A 15 inch touch monitor sits in the console of our wafer grinder and needs a frame round it, 60 a year. Take the middle of the glass as datum, z outward from the console's front.

The monitor is 332 × 256 mm and weighs 3.2 kg. It comes from behind through a 334 × 258 cut-out in the 1.5 mm console sheet, and its glass ends at z 16.5. The picture is 305 × 230. Two ears, 2 mm thick, lie behind the sheet with holes for M4 at x ±176, y ±90. The monitor hangs from the frame by these.

Room on the console: x −222 to 203, y −160 to 176. The sheet may be drilled.

Fingers in gloves must reach the picture's edge. The frame is wiped daily, at 20 to 25 °C.

The frame hides the monitor's edge and carries its weight, 31.4 N, or 8 N a screw. I mill it from ABS plate: 60 a year don't pay for a mould, and ABS takes threads in solid walls.

A pocket of 336 × 260 leaves 2 mm round the monitor. It is 17 mm deep, so the lip in front stays 0.5 mm off the glass and never presses on it. The lip's window is 305 × 230 at the glass and opens at 45 degrees to 329 × 254, which lets a gloved finger reach the picture's edge.

Outside it measures 394 × 317 × 30. That leaves side walls of 29 mm, wide enough for both sets of M4 threads: four for the monitor's ears and four that hold the frame to the sheet. All screws come from behind, so the front is smooth to wipe.

The outline sits 5 mm higher than the screen. Centred, it would come within 1.5 mm of the lower limit; now it has 6.5 mm there and 12.5 mm above.

The model, in FreeCAD:

```python
"""Screen bezel."""

import FreeCAD as App
import Part
from FreeCAD import Vector


def span(size, middle=0):
    return middle - size / 2, middle + size / 2


def grid(xs, ys, z):
    """Every combination of the coordinates."""
    return [Vector(x, y, z) for x in xs for y in ys]


PITCH = 0.7  # M4
SCREW_LENGTH = 12
SKIN = 1.5  # the console's sheet
SCREEN = (305, 230)
BEZEL = (394, 317)
BEZEL_LIFT = 5
BEZEL_T = 30
BEZEL_SLOPE, BEZEL_LIP, SCREEN_R = 12, 13, 4
MONITOR = (332, 256)
BEZEL_SCREWS = grid(span(370), span(290, BEZEL_LIFT), 0)
MONITOR_SCREWS = grid(span(352), span(180), 0)


def outline(xs, ys, z, r):
    """A rectangle between coordinates, with rounded corners."""
    x0, x1 = min(xs) + r, max(xs) - r
    y0, y1 = min(ys) + r, max(ys) - r
    centres = [(x1, y1), (x0, y1), (x0, y0), (x1, y0)]
    arcs = [
        Part.makeCircle(r, Vector(x, y, z), Vector(0, 0, 1), 90 * i, 90 * (i + 1))
        for i, (x, y) in enumerate(centres)
    ]
    edges = []
    for arc, following in zip(arcs, arcs[1:] + arcs[:1]):
        start = arc.valueAt(arc.LastParameter)
        end = following.valueAt(following.FirstParameter)
        edges += [arc, Part.makeLine(start, end)]
    return Part.Wire(edges)


def block(xs, ys, zs, r):
    """A box between coordinates; r rounds the upright edges."""
    return Part.Face(outline(xs, ys, zs[0], r)).extrude(Vector(0, 0, zs[1] - zs[0]))


def core_size(d, pitch):
    return round(d - pitch + 0.01, 1)


def threaded(d, pitch, depth, mouths):
    """Tapped holes, drilled two pitches deeper."""
    holes = []
    for mouth in mouths:
        thread = Part.makeCylinder(d / 2, depth, mouth)
        core = Part.makeCylinder(core_size(d, pitch) / 2, depth + 2 * pitch, mouth)
        holes.append(thread.fuse(core))
    return holes


bezel = block(span(BEZEL[0]), span(BEZEL[1], BEZEL_LIFT), (0, BEZEL_T), 3)
bezel = bezel.cut(block(span(MONITOR[0] + 4), span(MONITOR[1] + 4), (0, BEZEL_T - BEZEL_LIP), 6))

slope = Part.makeLoft([
    outline(span(SCREEN[0]), span(SCREEN[1]), BEZEL_T - BEZEL_SLOPE, SCREEN_R),
    outline(span(SCREEN[0] + 2 * BEZEL_SLOPE), span(SCREEN[1] + 2 * BEZEL_SLOPE), BEZEL_T, SCREEN_R),
], True)
bezel = bezel.cut(slope)
bezel = bezel.cut(block(span(SCREEN[0]), span(SCREEN[1]), (0, BEZEL_T), SCREEN_R))

holes = threaded(4, PITCH, SCREW_LENGTH - SKIN + 2 * PITCH, BEZEL_SCREWS)
holes += threaded(4, PITCH, SCREW_LENGTH - (SKIN + 2) + 2 * PITCH, MONITOR_SCREWS)
for hole in holes:
    bezel = bezel.cut(hole)

result = bezel
Part.show(result)
```
